Small front wing for the left side of a 3.5 kg drone, 100 a year. Datum: middle of the main wing's trailing edge, but at the height of the elevons' hinge line, 2 mm above that edge; x left, y aft, z up.

It carries up to 14 N of lift in a 3 g pull-up, and needs at least 0.012 m² outside x = 96. Stay inboard of x = 320, where the folded propeller blades lie, and clear of their tips, which swing forward at a radius of 150 mm round x = 348, y = -227 as they fold.

A carbon tube, 6 mm outside, runs across the aircraft at y = -404, z = 0.5 and ends at x = 200. It isn't fastened, so this part and its opposite number must keep it in, with room for shrinkage down to -10 °C. The body's side is at x = 70 at y = -466 and 77 at y = -390, with an 8.5 hole round the tube. An 8 mm peg at y = -432, z = 0.5 ends at x = 88. It has a flat on top at z = 3.5 and an M3 thread at x = 83. The depot must be able to change the canard with hand tools.

I let the tube take the bending and make the canard a light printed skin on it. PA12 powder printing gives the aerofoil, ribs, collars and root in one piece.

The chord runs from 88 mm at x = 96 to 69 mm at x = 271, which gives 0.0137 m². The rear corner of the tip, at x = 271, y = -364, stays 7 mm outside the blades' swing. The skin is 0.9 mm. Three ribs carry collars for the tube.

The last rib closes the bore at x = 201.7, so the tube has 1.7 mm of room. From 20 to -10 °C, 200 mm of nylon shrinks by about 0.6 mm, so the tube is trapped but never squeezed.

The root flares into a saddle that follows the body's side, 0.45 mm clear of it. An 8.3 mm sleeve reaches in to x = 72 and centres it in the body. The peg enters a socket and stops the canard turning on the tube; one countersunk M3 screw from above holds it. The root is open toward the body, which lets the powder out.

The model, in build123d:

```python
"""Left canard."""

import functools
import math
from build123d import *

OUTER_BOND = 0.45  # here the gap between saddle and body, with no glue in it
SKIN = 1.0
LIGHT_SKIN = 0.9
FULLNESS, DRAFT = 0.66, 2  # of the fuselage's section, where 0.55 is an ellipse; its lean at the seam
FUSELAGE = [  # y, half width, belly, back
    (-594, 4, -5.5, 2), (-592.5, 12, -11, 6.5), (-588, 23, -18, 14), (-578, 35, -26, 24), (-558, 48, -36, 36), (-518, 61, -48, 50), (-466, 70, -56, 59),
    (-390, 77, -60, 65), (-304, 80, -60, 66), (-228, 80, -59, 63), (-153, 75, -54, 55), (-90, 64, -43, 42), (-10, 41, -20, 21)]
FIT = 0.2  # play of the tube and of the peg in the canard; neither is bonded there
EDGE = 1.2
CANARD_PEG = (83, -432, 0.5)
PEG_D, PEG_FLAT, PEG_SCREW, PEG_END = 8, 3, 7.3, 5  # diameter; heights of its flat and of the screw's head; length beyond the screw
CANARD = [(96, -452, 7.5, -4), (271, -433, 6, -3.5)]  # x, nose y, top, underside
CANARD_ROOT = [CANARD[0], (88, -453.5, 8.3, -4.7), (81, -456, 10.3, -6.6), (75, -460, 14, -10), (69, -466, 20, -16), (60, -472, 27, -23), (48, -474, 30, -26)]
CANARD_TAIL, CANARD_EDGE_Z, CANARD_NOSE_Z = -364, -3, 1
CANARD_SPAR, CANARD_SPAR_D = (-404, 0.5, 200), 6  # y, z and half length
CANARD_FLOAT, CANARD_COLLARS = 1.7, (8, 8, 13)  # room for the cold at each end of the spar, which is shut in between the canards; lengths of its seats in their ribs
CANARD_SLEEVE = (8.3, 72)  # a canard's pilot in the shells: diameter, x of its inner end
CLEARANCE = {2: 2.4, 2.5: 2.9, 3: 3.4, 4: 4.5}
SUNK_HEAD = {2: 4.48, 2.5: 5.6, 3: 6.72}  # ISO 10642
INSERT_L = {2: 3, 2.5: 4, 3: 4, 4: 6}


def outline(x, *spans):
    """A closed section across the span at x, from the control points (y, z) of its curves; gaps between them are straight."""
    edges = []
    for span, following in zip(spans, (*spans[1:], spans[0])):
        edges.append(Edge.make_bezier(*[(x, y, z) for y, z in span]))
        if math.dist(span[-1], following[0]) > 1e-6:
            edges.append(Edge.make_line((x, *span[-1]), (x, *following[0])))
    return Wire(edges)


def leading_edge(nose, z, crest, top, belly, bottom):
    """The two curves of an aerofoil's nose: from the belly to the nose, and on to the crest."""
    return ([(belly, bottom), (nose + 0.3 * (belly - nose), bottom), (nose, z + 0.6 * (bottom - z)), (nose, z)],
            [(nose, z), (nose, z + 0.55 * (top - z)), (nose + 0.35 * (crest - nose), top), (crest, top)])


def run_out(y0, z0, y1, z1, share):
    """The curve from an aerofoil's thickest place toward its tail, as far as that share of it."""
    points, kept = [(y0, z0), (y0 + 0.35 * (y1 - y0), z0), (y0 + 0.7 * (y1 - y0), z1 + 0.35 * (z0 - z1)), (y1, z1)], []
    while points:
        kept.append(points[0])
        points = [tuple(u + share * (v - u) for u, v in zip(a, b)) for a, b in zip(points, points[1:])]
    return kept


def aerofoil(x, nose, crest, top, belly, bottom, tail, wall=0, nose_z=0, share=1):
    """tail: its y, and the heights of its upper and lower edge."""
    top, bottom = top - wall, bottom + wall
    return outline(x, *leading_edge(nose + 1.7 * wall, nose_z, crest, top, belly, bottom),
                   run_out(crest, top, tail[0], tail[1] - wall, share), run_out(belly, bottom, tail[0], tail[2] + wall, share)[::-1])


def lofted(wires, ruled=False):
    return Solid.make_loft(list(wires), ruled)


def slopes(rows):
    """How fast each of a row's sizes changes with its first one."""
    return [[(v - u) / (b[0] - a[0]) for u, v in zip(a, b)] for a, b in zip([rows[0], *rows], [*rows[1:], rows[-1]])]


@functools.cache
def fuselage(wall=0):
    wires = []
    for (y, half, belly, back), rates in zip(FUSELAGE, slopes(FUSELAGE)):
        lean = math.atan((rates[1] + rates[3]) / 2)
        y, inset = y + wall * math.sin(lean), wall * math.cos(lean)
        halves = []
        for side, high in ((1, back - inset), (-1, belly + inset)):
            wide = side * (half - inset)
            shoulder = wide - FULLNESS * high * math.tan(math.radians(DRAFT))
            corners = [(wide, 0), (shoulder, FULLNESS * high), (FULLNESS * wide, high), (-FULLNESS * wide, high), (-shoulder, FULLNESS * high), (-wide, 0)]
            halves.append(Edge.make_bspline([(x, y, z) for x, z in corners], [0, 0, 0, 0, 0.5, 0.5, 1, 1, 1, 1], 3))
        wires.append(Wire(halves))
    return lofted(wires)


def canard_section(x, nose, top, bottom, wall=0):
    chord = CANARD_TAIL - nose
    tail = (CANARD_TAIL, CANARD_EDGE_Z + EDGE / 2, CANARD_EDGE_Z - EDGE / 2)
    return aerofoil(x, nose, nose + 0.36 * chord, top, nose + 0.25 * chord, bottom, tail, wall, CANARD_NOSE_Z, 0.8 if wall else 1)


def canard(wall=0):
    return lofted((canard_section(*row, wall) for row in CANARD), True)


@functools.cache
def canard_fairing(wall=0):
    return lofted(canard_section(*row, wall * (1 + 0.2 * k)) for k, row in enumerate(CANARD_ROOT[:6] if wall else CANARD_ROOT))


CUT, KEEP = Mode.SUBTRACT, Mode.INTERSECT
UP = (0, 0, 1)
LEFT = (1, 0, 0)
RIGHT = (-1, 0, 0)
ANY = (-900, 900)
HANGING = (Align.CENTER, Align.CENTER, Align.MAX)


def seat(point, facing):
    """A place on a face that looks that way: screws, inserts and holes go in against it."""
    return Plane(point, z_dir=facing).location


def block(x, y, z, mode=Mode.ADD):
    """A box between two values on each axis."""
    with Locations(tuple(sum(pair) / 2 for pair in (x, y, z))):
        Box(*(abs(b - a) for a, b in (x, y, z)), mode=mode)


def pins(seats, d, depth, mode=Mode.ADD):
    """Round bosses or flat-bottomed holes, from each seat inward."""
    with Locations(*seats):
        Cylinder(d / 2, depth, align=HANGING, mode=mode)


def insert_holes(seats, thread):
    pins(seats, thread + 1, INSERT_L[thread] + 1, CUT)


def sunk_holes(seats, thread, depth):
    with Locations(*seats):
        CounterSinkHole(CLEARANCE[thread] / 2, SUNK_HEAD[thread] / 2, depth, 90)


def peg_seat(place, height):
    return seat((place[0], place[1], place[2] + height), UP)


def peg(place, length, play=0):
    """A peg along x with a flat on top; with play, it is the socket for one."""
    with BuildPart() as stub:
        pins([seat((place[0] + PEG_END + 2 * play, *place[1:]), LEFT)], PEG_D + play, length)
        block(ANY, ANY, (place[2] + PEG_FLAT, 99), CUT)
        if not play:
            chamfer(stub.faces().sort_by(Axis.X)[-1].edges(), 0.6)
            insert_holes([peg_seat(place, PEG_FLAT)], 3)
    return stub.part


def peg_boss(place):
    """Leaves standing in a room what surrounds a peg and its screw."""
    pins([seat((place[0] + PEG_END + 1.6, *place[1:]), LEFT)], PEG_D + 2.6, 25, CUT)
    pins([peg_seat(place, 2 * PEG_SCREW)], 9, 2 * PEG_SCREW, CUT)


def peg_socket(place):
    add(peg(place, 20, FIT), mode=CUT)
    sunk_holes([peg_seat(place, PEG_SCREW)], 3, PEG_SCREW - PEG_FLAT + 0.5)


def rib(x, *openings):
    """Leaves a rib standing in a room; each opening is a slot: y from, y to, z, height."""
    with BuildSketch(Plane.YZ.offset(x)) as web:
        Rectangle(1000, 60)
        for y0, y1, z, high in openings:
            with Locations(((y0 + y1) / 2, z)):
                SlotOverall(y1 - y0, high, mode=CUT)
    extrude(web.sketch, amount=SKIN, mode=CUT)


@functools.cache
def make_left_canard():
    """Its root is a saddle that follows the fuselage's side, just clear of it, with a sleeve that goes through it and a socket for the peg."""
    (x0, *_), (x1, *_) = CANARD
    y, z, end = CANARD_SPAR
    ribs = (x0 + 4, (x0 + end) / 2, end + CANARD_FLOAT)
    with BuildPart() as room:
        add([canard(LIGHT_SKIN), canard_fairing(LIGHT_SKIN)])
        block((0, x1 - 2), ANY, ANY, KEEP)
        for x, collar in zip(ribs, CANARD_COLLARS):
            rib(x, (y - 28, y - 8, 1.2, 5))
            pins([seat((x + SKIN, y, z), LEFT)], CANARD_SLEEVE[0], collar, CUT)
        peg_boss(CANARD_PEG)
    with BuildPart() as surface:
        add([canard(), canard_fairing()])
        add(fuselage(-OUTER_BOND), mode=CUT)
        add(room.part, mode=CUT)
        pins([seat((x0, y, z), LEFT)], CANARD_SLEEVE[0], x0 - CANARD_SLEEVE[1])
        pins([seat((0, y, z), RIGHT)], CANARD_SPAR_D + FIT, ribs[-1], CUT)
        peg_socket(CANARD_PEG)
    return surface.part


result = make_left_canard()
```
